A four-pole cage motor of 11 kW needs its rotor's magnetic core, 6,000 times a year. The core turns at 1,460 rpm inside a stator of 170 mm bore, 160 mm long, with 36 slots, at a radial gap of 0.5 mm. It is carried on a solid steel shaft ground to 55.07 mm (js6) and must pass 230 N m to it. An aluminium cage is cast through it under pressure: about 5,500 mm² of metal in all, spread over many bars, joined at each end by a ring from 66 to 168 mm in diameter. Flux is 10.5 mWb a pole. Torque should be smooth, without the rotor locking to the stator's slots.

I stack stamped 0.5 mm electrical sheets, interlocked, to 160 mm long and 169 across. There are 46 bar slots of 119 mm² each, a number well away from the stator's 36, and the stack is twisted by 10 degrees, one stator slot, so that no bar meets a whole slot mouth at once.

Each slot tapers from 5.7 mm near the rim to 1.5 at a radius of 51. That keeps the teeth between them about 5.4 wide all the way, at some 1.7 T. A 0.5 mm bridge closes each slot outside, so the molten aluminium stays in.

Inside the slots 23.5 mm of solid yoke remain round the 55 mm bore. The shaft is 0.07 mm larger, and at the tolerance limit of 0.051 the shrink fit still grips with over 4 kN m. Bore and rim carry 0.3 mm of stock through casting and are ground afterwards, since the gap can't absorb casting distortion.

The part in build123d (millimetres):

```python
"""Rotor core."""

import functools
from build123d import *

CORE_L = 160
STATOR_BORE_R = 85
AIR_GAP = 0.5
ROTOR_R = STATOR_BORE_R - AIR_GAP
BARS, BAR_R, BAR_W, SKEW = 46, (51, 84), (1.5, 5.7), 10
CORE_SEAT_R = 27.5


def outline(*corners):
    """A face from corners (u, v), or (u, v, radius) where they are rounded."""
    with BuildSketch() as sketch:
        Polygon(*[c[:2] for c in corners], align=None)
        for u, v, radius in [c for c in corners if len(c) == 3]:
            fillet(sketch.vertices().sort_by_distance((u, v, 0))[0], radius)
    face = sketch.face()
    return face if face.normal_at().Z > 0 else -face


@functools.cache
def rotor_bars():
    """The bars, skewed by one stator slot."""
    (inner, outer), (narrow, wide) = BAR_R, BAR_W
    section = outline((inner, -narrow / 2), (outer - 2.5, -wide / 2), (outer, -1), (outer, 1), (outer - 2.5, wide / 2), (inner, narrow / 2))
    bar = Solid.extrude_linear_with_rotation(Pos(Z=-CORE_L / 2) * section, (0, 0, -CORE_L / 2), (0, 0, CORE_L), SKEW)
    return [place * bar for place in PolarLocations(0, BARS)]


stock = 0

with BuildPart() as core:
    Cylinder(ROTOR_R + stock, CORE_L)
    Hole(CORE_SEAT_R - stock)
    add(rotor_bars(), mode=Mode.SUBTRACT)

result = core.part
```
